Inside a robot's column, three lines of Ø18, Ø14 and Ø6 mm lie in a loop that rolls round an upright steel tube as the waist turns. A guide has to keep the loop's bend in place and travel with it, ±80° at up to 60°/s. The tube is Ø159 mm. A fixed collar of Ø188 mm on it, whose top is the datum, supports the guide, and two screw heads on the tube stand 10.5 mm above the datum. The lines rise together as a Ø33 mm bundle, 125 mm from the tube's axis, and the column's wall is at 200 mm radius. The load is only the loop's weight, under 20 N. No one can reach in to grease it. 100 guides are needed a year.

With no grease and a light load, the guide should be its own bearing. Acetal slides dry on steel, and a flat plate can be cut by laser without any tooling.

The plate is a ring with an arm that ends in an eye. The Ø160 bore leaves 0.5 mm all round the tube. The ring's outside is Ø188, so it rests on the collar over its full 14 mm width. A thickness of 10 mm leaves 0.5 mm under the two screw heads, which keep the plate down but let it turn. Extruded acetal sheet sold as 10 mm can be more than 10.5 mm thick and would jam there, so it is planed to 10 ±0.1 mm before it is cut, which leaves at least 0.4 mm under the heads.

The eye is Ø36 at 125 mm from the axis, 1.5 mm clear of the bundle all round. Its rounded end is 50 mm wide, which leaves 7 mm of wall and reaches only 150 mm radius. Straight tangents join ring and eye, so there is no notch at the root of the arm. Sharp edges on the eye would chafe the lines, which push the guide along and slide about 350 mm through the eye over its 160° of travel. Tumbling does little more than take off the burr, so both edges of the eye are rounded to a radius of 3 mm with a router. This leaves 4 mm of straight bore between them, and 4 mm of the wall's width flat on each face.

The model, in build123d:

```python
"""Cable holder."""

import math
from build123d import *

def polar(r, angle):
    return r * math.cos(math.radians(angle)), r * math.sin(math.radians(angle))


GUIDE_R = 125
HOLDER_T = 10  # sheet planed to 10 +-0.1 before it is cut, to turn freely under the screw heads
HOLDER_D = 188
HOLDER_BORE = 160
HOLDER_EYE = 36
HOLDER_EYE_EDGE = 3  # radius on both edges of the eye, where the lines slide
HOLDER_W = 50

angle = math.degrees(math.acos((HOLDER_D - HOLDER_W) / 2 / GUIDE_R))
(x0, y0), (x1, y1) = polar(HOLDER_D / 2, angle), polar(HOLDER_W / 2, angle)
with BuildPart() as part:
    with BuildSketch():
        with BuildLine():
            ThreePointArc((x0, y0), (-HOLDER_D / 2, 0), (x0, -y0))
            Line((x0, -y0), (GUIDE_R + x1, -y1))
            ThreePointArc((GUIDE_R + x1, -y1), (GUIDE_R + HOLDER_W / 2, 0), (GUIDE_R + x1, y1))
            Line((GUIDE_R + x1, y1), (x0, y0))
        make_face()
        Circle(HOLDER_BORE / 2, mode=Mode.SUBTRACT)
        with Locations((GUIDE_R, 0)):
            Circle(HOLDER_EYE / 2, mode=Mode.SUBTRACT)
    extrude(amount=HOLDER_T)
    # The eye's two edges are the smallest circles
    fillet(part.edges().filter_by(GeomType.CIRCLE).sort_by(SortBy.RADIUS)[:2], HOLDER_EYE_EDGE)

result = part.part
```
